- Covers the sash groove round a 90 degree corner and carries a window drive's working parts.
- Datum: the outside corner; distances run along each leg's centreline.
- The groove step is 16 mm wide. Neighbouring plates start at 100 mm. Parts behind begin 2 mm under the outer face.
- Both legs: 3.5 mm rivets at 25.5 and 33 mm (up to 1,000 N a pair), a 3 mm rivet at 87 mm and a 3.9 mm countersunk screw (7.5 mm head) at 94 mm, all flush outside.
- Upright leg: a pin with a 6 x 5.5 mm collar, corners 1.5 mm, slides 19 mm each way from 60 mm. The plate guides it, keeps it from turning and stops it. Sideways force: 200 N. Torque, while the cam on the pin is adjusted: up to 1.2 N m.
- Top leg: a rivet with a 5.5 mm head enters from outside at 60 mm. Two 3.6 mm zinc studs at 41 and 47.5 mm are peened flush inside.
- Damp, salty air; 500,000 a year.

The plate has to fill a 16 x 2 mm step, so I take S355 strip of exactly that section. A progressive die pierces, countersinks, bends and crops it, and zinc plating follows. The inside bend radius is 1.6 mm, 0.8 of the thickness.

The pin's slot is 44 x 5.8 mm. That gives the collar 0.15 mm a side and stops it after 19 mm each way. The strips beside the slot are 5.1 mm wide. As a beam fixed at both ends, one is bent most when the pin stands a third of the way along: 200 x 44 x 4 / 27 = 1,304 N mm, or about 150 MPa. The 1.2 N m loads them harder. The collar, turned through its play, bears at two points about 2.7 mm apart, so each strip takes 1,200 / 2.7 = 444 N. That gives 444 x 44 x 4 / 27 = 2,894 N mm, or about 334 MPa. S355 yields at 355 MPa, so the strips hold, but with only 6% to spare.

Rivet and screw countersinks are 1.2 mm deep, which leaves a 0.8 mm land. The screw's sink opens to 7.6 mm for its 7.5 mm head. The stud holes are sunk from the inside, 0.4 mm deep, so the peened zinc ends flush. A 6.5 mm hole at 60 mm on the top leg lets the rivet's head through.

The model, in OpenSCAD:

```openscad
// Faceplate.

$fn = 96;

HANDLE_STROKE = 18;  // a quarter turn of the window's handle, each way from the middle
OVERTRAVEL = 1;  // takes up half a tooth of the toothed joint to the next drive rod, and the tolerances
STROKE = HANDLE_STROKE + OVERTRAVEL;
RUN = 0.15;  // running play, a side
RIVET_PLAY = 0.1;  // of a hole over its rivet before that is set
LEG = 100;
PLATE_W = 16;
PLATE_T = 2;
PLATE_BEND_R = 1.6;
PLATE_CORNER_R = 1;
SINK = 1.2;  // depth of the 90 degree countersinks
SCREW_SEAT_D = 5.2;  // in the faceplate, whose countersink takes the 7.5 mm head of DIN 7982
ACCESS_D = 6.5;  // lets in the rivet with the 5.5 mm head, and its anvil
SCREW_FROM_END = 6;
SCREW_X = LEG - SCREW_FROM_END;
FIXING_X = [25.5, 33];
FIXING_D = 3.5;
FIXING_HOLE = FIXING_D + RIVET_PLAY;
PIN_X = 60;
COLLAR = [6, 5.5, 1.5];  // length, width and corner: it runs in the slot, and so cannot turn
SLOT_W = COLLAR[1] + 2 * RUN;
SLOT_L = COLLAR[0] + 2 * STROKE;
RIVET_X = 87;
RIVET_D = 3;
RIVET_HOLE = RIVET_D + RIVET_PLAY;
STUD_X = [41, 47.5];  // zinc studs, peened on the plate's inner side
STUD_SINK = 0.4;  // so that the zinc spreads by a quarter only

// rotations that lay x along a leg and z out of its outer face
TOP_LEG = [0, 0, 0];
SIDE_LEG = [180, 90, 0];
LEGS = [TOP_LEG, SIDE_LEG];

eps = 0.01;

// the bent strip, seen from the side; its far ends run past the legs' length
module bend() {
    r = PLATE_BEND_R + PLATE_T;
    translate([r, -r - LEG])
        difference() {
            offset(r = r) square(LEG);
            offset(r = PLATE_BEND_R) square(LEG);
        }
}

// a leg's outline, with the two rounded corners at the end of the strip
module outline() {
    hull() {
        translate([-1, -PLATE_W / 2])
            square([1, PLATE_W]);
        for (side = [-1, 1])
            translate([LEG - PLATE_CORNER_R, side * (PLATE_W / 2 - PLATE_CORNER_R)])
                circle(r = PLATE_CORNER_R);
    }
}

module plate() {
    intersection() {
        rotate([90, 0, 0])
            linear_extrude(PLATE_W + 2, center = true)
                bend();
        intersection_for (leg = LEGS)
            rotate(leg)
                translate([0, 0, -LEG - 1])
                    linear_extrude(LEG + 2)
                        outline();
    }
}

// the cam pin's slot, whose ends stop the stroke
module slot() {
    translate([PIN_X, 0, -PLATE_T - eps])
        linear_extrude(PLATE_T + 2 * eps)
            offset(r = COLLAR[2])
                square([SLOT_L - 2 * COLLAR[2], SLOT_W - 2 * COLLAR[2]], center = true);
}

// through the plate, down from z = 0
module hole(d) {
    translate([0, 0, -PLATE_T - eps])
        cylinder(d = d, h = PLATE_T + 2 * eps);
}

module csk_hole(d, sink) {
    hole(d);
    translate([0, 0, -sink])
        cylinder(r1 = d / 2, r2 = d / 2 + sink + eps, h = sink + eps);
}

difference() {
    plate();

    rotate(SIDE_LEG) slot();

    for (leg = LEGS)
        rotate(leg) {
            translate([SCREW_X, 0, 0]) csk_hole(SCREW_SEAT_D, SINK);
            translate([RIVET_X, 0, 0]) csk_hole(RIVET_HOLE, SINK);
            for (x = FIXING_X)
                translate([x, 0, 0]) csk_hole(FIXING_HOLE, SINK);
        }

    // from the top leg's inner side
    for (x = STUD_X)
        translate([x, 0, -PLATE_T])
            rotate([180, 0, 0])
                csk_hole(FIXING_HOLE, STUD_SINK);

    translate([PIN_X, 0, 0]) hole(ACCESS_D);
}
```
